Every hand-cranked feed shaft of a milling machine carries a graduated dial that must turn with the shaft, yet come free to be set to zero; this sleeve carries it, four a machine, 1,200 a year. Measured outward from the bearing's face, the sleeve fits a 20 mm shaft between the bearing's inner ring, 28.6 across, and the crank at 58 mm, passes a fixed cap 10 thick with a 34 hole, and carries a dial of 32 bore from 15 to 36, whose recess, 45 across, reaches back to 10.5 over the sleeve's flange, and a knurled ring nut, M32 x 1.5, from 36 to 48. The crank's nut or screw squeezes the stack endwise, and the worst feed adds 150 N x 76 / 3.1 = 3,700 N, in coolant and chips.

The sleeve does two jobs: it spaces the crank from the bearing, and it holds a dial that can be slackened by hand. It is turned in one piece from free-cutting steel, since 1,200 a year are plain round work. The crank's nut or screw clamps it against the inner ring, so it turns with the shaft without a key. Its foot is 28 across, which clears the cap's 34 hole and stays on the inner ring. A flange 44 across and 4 thick starts 1 mm outside the cap. The ring nut presses the dial against it, and friction holds the setting. The seat and the thread are both 32 across, so the dial slides on over the thread. The last 10 mm are reduced to 26. This is the thinnest section, 217 mm2, and the feed's 3,700 N load it with only 17 N/mm2. The squeeze is the greater load: the crank's M12 nut, pulled up with 40 N m, gives about 40,000 / (0.2 x 12) = 16,700 N. Both together are 20,400 N, or 94 N/mm2, under a third of the 300 or so at which this steel yields when cold drawn.

The part in build123d (millimetres):

```python
"""Dial holder."""

from build123d import *

FLOOR = Location()
ADD = Mode.ADD


def way_of(place):
    return Plane(place).z_dir


def outline(points, plane=Plane.XY):
    """A closed sketch through corners (u, v) or (u, v, radius)."""
    with BuildSketch(plane) as sketch:
        Polygon(*[p[:2] for p in points], align=None)
        for u, v, radius in (p for p in points if len(p) > 2 and p[2]):
            fillet(sketch.vertices().sort_by_distance((u, v, 0))[0], radius)
    return sketch.sketch


def turned(points, place=FLOOR, mode=ADD):
    """A profile of (radius, z) revolved about the z of a place."""
    plane = Plane(place * Plane.XZ.location)
    revolve(outline(points, plane), Axis(place.position, way_of(place)), mode=mode)


def stepped(start, *steps, hole=0):
    """A shaft or sleeve along z from start; each step is (diameter, z at which it ends)."""
    points, z = [(hole / 2, start)], start
    for d, end in steps:
        points, z = points + [(d / 2, z), (d / 2, end)], end
    turned(points + [(hole / 2, z)])


CAP_T = 10
DIAL_NUT_END = 48
CRANK_SEAT = 58

with BuildPart() as holder:
    stepped(0, (28, CAP_T + 1), (44, CAP_T + 5), (32, DIAL_NUT_END), (26, CRANK_SEAT), hole=20)

result = holder.part
```
